Please design the right-hand wall of a panel-washing robot's hull. It carries one complete track. Datum: mid-length, at pulley-axis height, x rearward.

- Hull section: top +56, bottom −59, ends ±388, lower corners cut 44 × 44. A folded pan with 3 mm inside bends wraps it.
- Drive at x +311.15: two 61.95 mm spigots, 4 and 3 mm long, enter from either side; four M6 screws on a 78 mm circle, at 45° to the x axis.
- Idler: 16 mm pilot, travelling from x −316 to −291.
- Tension block inside: two M5 screws at x −366, ±16.
- Road axles: 12 mm studs at x 0 and ±150, 29 below datum.
- End beams: M5 screws at x ±348 and ±378, +51.
- M4 screws: deck at x ±25, ±150, ±275; pan at 0, ±150, ±300 below and at +19 on each end.

The belt pulls the idler with 940 N, 77 mm outboard. Wet service; 50 a year.

The plate has to hold axles that overhang it and take screws in its edges, yet the robot is lifted by hand. I use 8 mm 6061: an M4 thread in the middle of the edge keeps 2 mm of metal on each side.

The outline is laser-cut. The mill then bores the 62 mm drive hole, which centres both spigots; together they fill 7 of its 8 mm, so they don't touch.

The idler's 940 N at 77 mm is a 72 N m twist, so the metal round the slot stays at full thickness. The slot is 16.2 mm wide and 41.2 long, for 25 mm of travel.

Between the axles, four pockets from the inner face leave a 2.5 mm web and save about 0.5 kg. The solid metal beside them holds the road axles and the deck's screws. The outer face stays flat for the axles' shoulders.

The model, in build123d:

```python
"""Side plate right."""

import math
from functools import cache
from build123d import *

PITCH = {3: 0.5, 4: 0.7, 5: 0.8, 6: 1.0, 8: 1.25, 10: 1.5, 12: 1.75, 16: 2.0}  # ISO 261, coarse
CLEAR = {3: 3.4, 4: 4.5, 5: 5.5, 6: 6.6, 8: 9.0, 10: 11.0}  # ISO 273, medium
PLATE = 3.0
LEAD_IN = 0.5
TOOTH_PITCH = 12.7
BELT_TEETH = 140
PULLEY_TEETH = 42
PITCH_LINE = 0.69
TOOTH_H = 2.3
PITCH_R = PULLEY_TEETH * TOOTH_PITCH / (2 * math.pi)
PULLEY_R = PITCH_R - PITCH_LINE
AXLE_X = (BELT_TEETH - PULLEY_TEETH) * TOOTH_PITCH / 4
BACKING_R = 105
PAD_T = 6
AXLE_Z = BACKING_R + PAD_T
ROAD_D = 106
ROAD_XS = (-150, 0, 150)
ROAD_Z = AXLE_Z - PULLEY_R + TOOTH_H + ROAD_D / 2
TENSION_TRAVEL, TENSION_X, TENSION_SCREWS = (-5, 20), -366, (-16, 16)  # pushed back, the idler lets the guide over the pulleys
GEARBOX_PCD = 78
DRIVE_PILOT = 62
HULL_X = 388
SIDE_T = 8
DECK_Z = 170
FLOOR_Z = 52
BOW = 44
SIDE_TOP = DECK_Z - PLATE
PAN_R = 3
HULL_LINE = [(HULL_X, SIDE_TOP), (HULL_X, FLOOR_Z + BOW), (HULL_X - BOW, FLOOR_Z), (BOW - HULL_X, FLOOR_Z), (-HULL_X, FLOOR_Z + BOW), (-HULL_X, SIDE_TOP)]  # belly
SIDE_POCKETS, SIDE_POCKET_H, SIDE_POCKET_DEPTH = ((-262, -172), (-128, -32), (32, 128), (172, 262)), 92, 5.5
PAN_SCREW_XS, PAN_SCREW_Z = (-300, *ROAD_XS, 300), 130
END_BEAM_W, END_BEAM_T = 50, 10
END_BEAM_X, END_BEAM_Z, END_BEAM_SCREWS = HULL_X - END_BEAM_W / 2, SIDE_TOP - END_BEAM_T, (-15, 15)
DECK_EDGE_XS = (150, 275)
MAST_BEAM_SCREW_X = 25
UNDER = (Align.CENTER, Align.CENTER, Align.MAX)
X, Y, Z = Vector(1, 0, 0), Vector(0, 1, 0), Vector(0, 0, 1)
MIDDLE = [(0, 0)]


def face_at(origin, normal, x_dir=None):
    normal = Vector(normal)
    return Plane(origin, x_dir=x_dir or (Y if abs(normal.X) > 0.99 else X), z_dir=normal)


def ring_of(count, pcd, start=0):
    return [(pcd / 2 * math.cos(a), pcd / 2 * math.sin(a)) for a in (math.radians(start + 360 * k / count) for k in range(count))]


def outline(points, plane=Plane.XY, radius=0):
    with BuildSketch(plane) as sketch:
        with BuildLine():
            Polyline(*points, close=True)
        make_face()
        if radius:
            fillet(sketch.vertices(), radius)
    return sketch.sketch


def rounded_rectangles(plane, spots, length, width, radius):
    with BuildSketch(plane) as sketch:
        with Locations(*spots):
            RectangleRounded(length, width, radius)
    return sketch.sketch


def slots(plane, spots, length, width, rotation=0):
    with BuildSketch(plane) as sketch:
        with Locations(*spots):
            SlotOverall(length, width, rotation=rotation)
    return sketch.sketch


def drill(plane, spots, d, depth):
    with Locations(*[plane.location * Pos(*spot) for spot in spots]):
        Cylinder(d / 2, depth, align=UNDER, mode=Mode.SUBTRACT)


def tap(plane, spots, d, depth, pitch=None):
    """A blind thread, with the tap drill's hole three pitches deeper."""
    pitch = pitch or PITCH[d]
    drill(plane, spots, d, depth)
    drill(plane, spots, round(d - pitch + 0.001, 1), depth + 3 * pitch)


def seat(plane, d, depth):
    """A bore with its lead-in."""
    drill(plane, MIDDLE, d, depth)
    with Locations(plane):
        Cone(d / 2 - LEAD_IN, d / 2 + LEAD_IN, 2 * LEAD_IN, align=UNDER, mode=Mode.SUBTRACT)


def mirrored(shape):
    with BuildPart() as piece:
        mirror(shape, about=Plane.XY)
    return piece.part


GEARBOX_SCREWS = ring_of(4, GEARBOX_PCD, 45)


def side_outline():
    return outline([(x, z - AXLE_Z) for x, z in HULL_LINE], radius=PAN_R)


def side_pockets():
    return [rounded_rectangles(Plane.XY.offset(-SIDE_T), [((x0 + x1) / 2, -1.5)], x1 - x0, SIDE_POCKET_H, 10) for x0, x1 in SIDE_POCKETS]


def idler_slot():
    tight, slack = TENSION_TRAVEL
    return slots(Plane.XY, [((tight + slack) / 2 - AXLE_X, 0)], 16.2 + slack - tight, 16.2)


@cache
def make_side_plate_left():
    """Outer face at z = 0, y up from the pulleys' axes."""
    with BuildPart() as plate:
        extrude(side_outline(), SIDE_T, dir=-Z)
        for pocket in side_pockets():
            extrude(pocket, SIDE_POCKET_DEPTH, mode=Mode.SUBTRACT)
        extrude(idler_slot(), -SIDE_T, mode=Mode.SUBTRACT)
        seat(face_at((AXLE_X, 0, -SIDE_T), -Z), DRIVE_PILOT, SIDE_T)
        drill(Plane.XY, [(AXLE_X + x, y) for x, y in GEARBOX_SCREWS], CLEAR[6], SIDE_T)
        drill(Plane.XY, [(x, ROAD_Z - AXLE_Z) for x in ROAD_XS], 12.2, SIDE_T)
        drill(Plane.XY, [(TENSION_X, y) for y in TENSION_SCREWS], 5, SIDE_T)
        drill(Plane.XY, [(s * END_BEAM_X + dx, END_BEAM_Z + END_BEAM_T / 2 - AXLE_Z) for s in (-1, 1) for dx in END_BEAM_SCREWS], CLEAR[5], SIDE_T)
        tap(face_at((0, SIDE_TOP - AXLE_Z, -SIDE_T / 2), Y), [(s * x, 0) for s in (-1, 1) for x in (MAST_BEAM_SCREW_X, *DECK_EDGE_XS)], 4, 14)
        tap(face_at((0, FLOOR_Z - AXLE_Z, -SIDE_T / 2), -Y), [(x, 0) for x in PAN_SCREW_XS], 4, 11)
        for s in (-1, 1):
            tap(face_at((s * HULL_X, PAN_SCREW_Z - AXLE_Z, -SIDE_T / 2), X * s), MIDDLE, 4, 11)
    return plate.part


@cache
def make_side_plate_right():
    return mirrored(make_side_plate_left())


result = make_side_plate_right()
```
